- A dark face for the side camera of a robot mower: it hides the camera's barrel and the hole round it.
- Measured from the middle of the camera pod, with y up.
- It lies in a pocket of the pod: a trapezoid 60 mm wide at y −15 and 41 mm at y 17.5, corners of 4 mm radius, open to the front.
- The camera looks out at x 0, y 5, through a 14 mm hole in the pocket's floor. Its barrel is 13 mm across; the middle of its glass lies 1.2 mm below that floor. It wants a free view of 110 degrees.
- The camera is waterproof by itself.
- Sun, rain, wet grass; no load.
- One on each flank, so 100,000 a year.

A flat piece at 100,000 a year is cheapest cut from sheet, here 1 mm black polycarbonate on a steel-rule die. It is bonded into the pocket.

Since the camera is waterproof, the lens needs no pane in front of it. A plain 10 mm hole avoids reflections and a second surface to keep clean, and still covers the 13 mm barrel's edge. Seen from the middle of the glass, the hole's front edge lies 5 mm out and 2.2 mm ahead, which gives 66 degrees to each side, or 132 in all.

The outline is 0.3 mm smaller than the pocket all round, with 3.7 mm corners, so that it drops in without trimming. It is symmetrical left to right, and the same piece serves both flanks.

CAD program (CadQuery, mm):

```python
"""Pod window."""

import cadquery as cq

POD_LENS = 5

POD_PANE_OUTLINE, POD_EYE = [(29.6, -14.7), (20.3, 17.2), (-20.3, 17.2), (-29.6, -14.7)], 10

pane = (
    cq.Workplane("XY")
    .polyline(POD_PANE_OUTLINE)
    .close()
    .extrude(1)
    .edges("|Z")
    .fillet(3.7)
    .faces(">Z")
    .workplane(origin=(0, POD_LENS, 1))
    .hole(POD_EYE)
)

result = pane
```
